Three corners of a bench machine need an upright between the base plate and what stands above or behind it. One design should serve all three.

- Datum: top of the base, on the axis of an M5 screw that rises 15 mm into the post.
- At one corner a deck lies 287.5 mm above the base. An M5 screw on the same axis enters 15.2 mm from above.
- At the two rear corners, sheet panels bear on a face 7.5 mm behind the axis. M4 screws enter it by 9 mm, at heights of 54 and 245 mm.
- Side covers stand 10 mm from the axis.
- A person leaning on the deck may load one post with 300 N.
- Annual quantity: 600.

A square bar suits these interfaces: its ends take the M5 screws and its flat side takes the panels. Bar of 15 mm puts that side exactly 7.5 mm from the axis and leaves 2.5 mm to the side cover.

I choose 6061-T6, sawn to 287.5 mm, then drilled and tapped in a jig. Both ends have M5 threads 17 mm deep, so neither screw bottoms. The two M4 holes pass right through, which spares blind tapping.

All posts receive every hole, even where a corner leaves some unused. One part and one jig then cover all 600 a year, and no post can be fitted in the wrong corner.

Strength does not govern. At a cross hole, 15 × 15 − 4 × 15 = 165 mm² remains, so 300 N gives 1.8 MPa.

The part in CadQuery (millimetres):

```python
"""Post."""

import math
import cadquery as cq

SKIN = 1.5  # sheet of the covers, bent at an inside radius of one thickness
FOOT_H = 25
WAIST = 330
FLOOR = FOOT_H + 10
DECK_LOW = WAIST - SKIN - 6
BAR = 15
POST_HOLES, POST_THREAD = (89, 280), 17
PITCH = {5: 0.8}
DRILL_POINT = 118


def tap_blind(d, deep):
    """A threaded hole with its pilot and drill point, going up from the origin."""
    pilot = d - PITCH[d]
    pilot_deep = deep + 2 * PITCH[d]
    tip = pilot / 2 / math.tan(math.radians(DRILL_POINT / 2))
    return (
        cq.Workplane("XZ")
        .polyline([
            (0, 0),
            (d / 2, 0),
            (d / 2, deep),
            (pilot / 2, deep),
            (pilot / 2, pilot_deep),
            (0, pilot_deep + tip),
        ])
        .close()
        .revolve(360, (0, 0), (0, 1))
    )


def make_post():
    high = DECK_LOW - FLOOR
    thread = tap_blind(5, POST_THREAD)
    cross_holes = (
        cq.Workplane("XZ")
        .pushPoints([(0, z - FLOOR) for z in POST_HOLES])
        .circle(4 / 2)
        .extrude(BAR, both=True)
    )
    return (
        cq.Workplane("XY")
        .rect(BAR, BAR)
        .extrude(high)
        .cut(thread)
        .cut(thread.mirror("XY").translate((0, 0, high)))
        .cut(cross_holes)
    )


result = make_post()
```
